This member ties the front and rear plates of a benchtop robot and carries its sliding table. Datum: middle of the deck surface, x right, y back, z up.

- End plates 490 apart, M6 screws at x ±52, z -9. Small covers on both ends: M4 at x ±44, z 6.
- Profile rail 15 wide, 440 long, underside at z -7, M3 every 40; it needs a straight edge to lie against.
- End stops: M5 at y ±226.5 on the rail's level.
- Belt lane at x -23, floor at z -24: idler pin 6 mm at y -206, home sensor at y -180 (M3 at y -187, x -27/-19).
- Motor below, pulley flange 25 mm, shaft at y 193; its plate takes M4 at x -46/0, y 131/153.
- Deck sheets 1.5 thick rest on both sides from x ±59.5, tops at z 0.
- The saddle passes at z 4.5 beyond x ±49, and at z 11 from there in to ±39.
- Load 93 N, anywhere along the rail. 300 a year.

Nearly every feature runs the full length, so an extrusion in 6063-T6 gives them all at once: rail rib, belt lane, deck ledges and solid corners for the M6 threads. It is sawn to 490 mm.

An extruded face is not true enough for a rail. The central rib is therefore drawn 0.5 mm proud and milled to z -7, leaving a 2 mm shoulder at x 7.5 for the rail to lie against. That seat is masked from the powder coat.

The lane's floor is a 6 mm web. It holds the idler pin and, together with the rib, the motor plate's threads, and a 36 x 28 mm window lets the pulley come up from below with room to tension the belt.

With about 218,000 mm⁴ of section, 93 N at mid-span bends it 93 × 490³ / (48 × 69,000 × 218,000) = 0.015 mm.

The side walls end at z 3 and the screw bosses at 9.8, so the saddle passes with over 1 mm to spare.

The model, in CadQuery:

```python
"""Y bed."""

import cadquery as cq

PITCH = {3: 0.5, 4: 0.7, 5: 0.8, 6: 1.0, 8: 1.25}  # ISO metric coarse
SEAT_STOCK, DATUM_H = 0.5, 2  # the guides' seats are extruded proud and milled true, with a shoulder for the rail to lie against


def pm(half, about=0):
    return about - half, about + half


def row(count, pitch, about=0):
    return tuple(about + (k - (count - 1) / 2) * pitch for k in range(count))


def grid(xs, ys):
    """Every combination of the given coordinates."""
    return [(x, y) for x in xs for y in ys]


TRAVEL = 300
OVERRUN = 3
BASE_H = 110
FOOT_H = 15
DECK_Z = FOOT_H + BASE_H
SIDE_L = 490
DECK_LEDGE = 6
DECK_T = 1.5
TIE_Z = 116
RAIL_W = 15
RAIL_PITCH = 40
RAIL_L = 440
IDLER_AT, MOTOR_AT, WEB_T, PULLEY_WINDOW = -56, 343, 6, (36, 28)
MOTOR_PLATE_SCREWS = grid((-62, -40), pm(23))
SENSOR_AT, SENSOR_SCREWS, SENSOR_LEAD = -30, grid((-7,), pm(4)), 4.5
PIN_SHANK = 6
BUFFER_L = 15
Y_W = 118
BED_FLOOR, BED_SEAT, BED_LANE, BED_PORT_X = -24, -7, -23, 52
Y_LOW_PORT = (44, 6)
SADDLE_L = 128
Y_STOP_AT = TRAVEL / 2 + OVERRUN + SADDLE_L / 2 + BUFFER_L
Y_STOP_SCREW = -5.5
BED_DRIVE = cq.Plane(origin=(BED_LANE, -TRAVEL / 2, BED_FLOOR), xDir=(0, 1, 0), normal=(0, 0, 1))


def drill(body, face, points, way, d, depth):
    """Holes from a workplane, along its normal (way 1) or against it (way -1)."""
    return body.copyWorkplane(face).pushPoints(points).circle(d / 2).cutBlind(way * depth)


def tap(body, face, points, way, m, depth):
    """Blind threads, with three pitches of core hole below them."""
    body = drill(body, face, points, way, m, depth)
    return drill(body, face, points, way, round(m - PITCH[m] + 0.01, 1), depth + 3 * PITCH[m])


def both_sides(half):
    return [*half, *((-x, y) for x, y in half[::-1])]


def rail_holes(length):
    return row(length // RAIL_PITCH, RAIL_PITCH)


def lane_features(body, drive):
    """What a belt drive needs in the web that carries it: pulley window, idler pin, home sensor."""
    web = cq.Workplane(drive)
    window = web.center(MOTOR_AT, 0).rect(*PULLEY_WINDOW).extrude(-WEB_T).edges("|Z").fillet(12)
    body = body.cut(window)
    body = drill(body, web, [(IDLER_AT, 0)], -1, PIN_SHANK, WEB_T)
    body = drill(body, web, [(SENSOR_AT + x, y) for x, y in SENSOR_SCREWS], -1, 3, WEB_T)
    return drill(body, web, [(SENSOR_AT, 0)], -1, SENSOR_LEAD, WEB_T)


def bed_extrusion():
    half, under, ledge = Y_W / 2, BED_FLOOR - WEB_T, -DECK_T
    profile = both_sides([(half, under), (half, ledge - 3), (half + DECK_LEDGE, ledge - 3), (half + DECK_LEDGE, ledge), (half, ledge), (half, 3), (47, 3), (47, Y_LOW_PORT[1]),
                          (41, Y_LOW_PORT[1]), (41, -1), (46, -1), (46, -15), (half - 3, -15), (half - 3, BED_FLOOR), (9, BED_FLOOR), (9, BED_SEAT + SEAT_STOCK)])
    left, right = RAIL_W / 2 - SEAT_STOCK, 11
    bottom, top = BED_FLOOR, BED_SEAT + DATUM_H
    shoulder = (
        cq.Workplane("XZ")
        .moveTo((left + right) / 2, (bottom + top) / 2)
        .rect(right - left, top - bottom)
        .extrude(SIDE_L / 2, both=True)
    )
    ports = (
        cq.Workplane("XZ")
        .pushPoints(grid(pm(Y_LOW_PORT[0]), (Y_LOW_PORT[1],)))
        .circle(7.6 / 2)
        .extrude(SIDE_L / 2, both=True)
    )
    return cq.Workplane("XZ").polyline(profile).close().extrude(SIDE_L / 2, both=True).union(shoulder).union(ports)


bed = bed_extrusion()
bed = bed.cut(
    cq.Workplane("XY", origin=(-RAIL_W, -SIDE_L / 2, BED_SEAT))
    .box(RAIL_W * 1.5, SIDE_L, DATUM_H, centered=False)
)

for y, way in ((-SIDE_L / 2, -1), (SIDE_L / 2, 1)):
    end = cq.Workplane("XZ", origin=(0, y, 0))
    bed = tap(bed, end, grid(pm(BED_PORT_X), (TIE_Z - DECK_Z,)), way, 6, 15)
    bed = tap(bed, end, grid(pm(Y_LOW_PORT[0]), (Y_LOW_PORT[1],)), way, 4, 10)

seat = cq.Workplane("XY", origin=(0, 0, BED_SEAT))
bed = tap(bed, seat, grid((0,), rail_holes(RAIL_L)), -1, 3, 8)
bed = tap(bed, seat, grid((0,), pm(Y_STOP_AT + Y_STOP_SCREW)), -1, 5, 13)

bed = lane_features(bed, BED_DRIVE)

underside = cq.Workplane(BED_DRIVE).workplane(offset=-WEB_T)
motor_screws = [(MOTOR_AT + x, y) for x, y in MOTOR_PLATE_SCREWS]
near, far = motor_screws[::2], motor_screws[1::2]
bed = tap(bed, underside, near, 1, 4, 8)
bed = drill(bed, underside, far, 1, 4, WEB_T)

result = bed
```
